On each side of a peristaltic pump's head, a sprung clamp stops the tube from creeping. It slides upright in a pocket of the block that shuts the head. Heights are from the rotor's axis, head shut.

- **Tube:** 19.3 mm outside with its centre at −6 mm, or 16.2 mm at −8.2 mm. The bore must stay open. Friction is about 0.4.
- **Trough under the tube:** 20 mm wide, centred on it, rim at +3 mm.
- **Pocket, chromed aluminium:** measured along the tube, 8.4 mm wide from 4 to 14 mm high, then 13.4 mm up to its ceiling at 44 mm. It reaches 6.7 mm in front of the tube's centreline and 16 mm behind.
- **Spring:** 9 mm outside, above the centreline, from the ceiling down to 23 mm. It gives 45 N on the larger tube.
- **Opening:** the clamp rises with the block and must not drop out.
- **Cleaning:** water, 70% ethanol.

We need 400 a year.

One clamp must fit two tubes and slide freely for years in a metal pocket. Acetal slides on chromed aluminium without grease and stands ethanol. At 400 a year it is milled, which needs no mould.

- **Notch:** its 120° flanks touch either tube at two places and leave the bore open.
- **Lip:** 3 mm thick, so it presses a narrow dent into the tube. The notch's flanks lean 30° from level, so together they press with 45 / cos 30° = 52 N. Friction drags the lip with 0.4 × 52 = 21 N, 4.6 mm below its root: 21 × 4.6 / (13 × 3² / 6) = 5 N/mm², little for acetal. At 13 mm wide it enters the trough with 3.5 mm free on each side.
- **Lugs:** above an 8 mm blade the body widens to 13 mm and catches on the pocket's ledge. It can drop 6.5 mm; the smaller tube needs 4.
- **Tail:** it reaches back to fill the pocket's depth with 0.5 mm of play. It starts high enough to clear the trough's rim by 2.5 mm with the clamp fully down.
- **Spring hole:** 9.5 mm across and 19.5 mm deep, it guides the spring and leaves walls of 1.75 mm.

The model, in build123d:

```python
"""Tube clamp. A slider whose notched lip presses the tube into its trough; x points to the back of the pocket, y up from the rotor's axis, and a lug on each face keeps it in the block."""

from math import radians, sin, tan
from build123d import *

BASE_T = 20
TUBE_Z = 36
TUBE_D = 19.3
TUBE_Y = -6
CLAMP_T = 8
CLAMP_W = 13
CLAMP_LUG = 2.5
CLAMP_ROOM = (14, 44)
CLAMP_TRAVEL = (-6.5, 1.5)
CLAMP_VEE, CLAMP_LIP, CLAMP_LIP_Y = 120, 3, 7
CLAMP_TOP = CLAMP_ROOM[1] - CLAMP_TRAVEL[1]
SPRING_D = 9
SPRING_L = 21
CUT = Mode.SUBTRACT
ON_FLOOR = (Align.CENTER, Align.CENTER, Align.MIN)


def rounded(*corners):
    """A polygon through (x, y) or (x, y, corner radius)."""
    with BuildSketch(mode=Mode.PRIVATE) as shape:
        with BuildLine():
            Polyline(*[c[:2] for c in corners], close=True)
        make_face()
        for x, y, radius in (c for c in corners if len(c) == 3):
            fillet(shape.vertices().sort_by_distance((x, y))[0], radius)
    return shape.sketch


def bore(d, start, end, places=((0, 0),), plane=Plane.XY):
    """Flat-bottomed or through holes along the plane's z, in the piece being built."""
    with Locations(*[plane.location * Pos(x, y, (start + end) / 2) for x, y in places]):
        Cylinder(d / 2, abs(end - start), mode=CUT)


def block(size, *places, mode=Mode.ADD):
    """Boxes that stand on the places, in the piece being built."""
    with Locations(*places):
        Box(*size, align=ON_FLOOR, mode=mode)


def clamp_outline():
    half, tail, mouth = CLAMP_W / 2, TUBE_Z - BASE_T - 0.3, CLAMP_W / 2 - 1
    apex = TUBE_Y + TUBE_D / 2 / sin(radians(CLAMP_VEE / 2))
    tip = apex - mouth / tan(radians(CLAMP_VEE / 2))
    return rounded((-half, tip), (-mouth, tip), (0, apex, 3.5), (mouth, tip), (half, tip), (half, 12, 3.5), (tail, 12), (tail, CLAMP_TOP), (-half, CLAMP_TOP))


with BuildPart() as clamp:
    extrude(clamp_outline(), CLAMP_T / 2 + CLAMP_LUG, both=True)
    for thick, y in ((CLAMP_T, CLAMP_ROOM[0] - CLAMP_TRAVEL[0]), (CLAMP_LIP, CLAMP_LIP_Y)):
        block((40, 40, 10), (0, y - 20, thick / 2), (0, y - 20, -thick / 2 - 10), mode=CUT)
    bore(SPRING_D + 0.5, SPRING_L - CLAMP_ROOM[1], -CLAMP_TOP, plane=Plane.XZ)

result = clamp.part
```
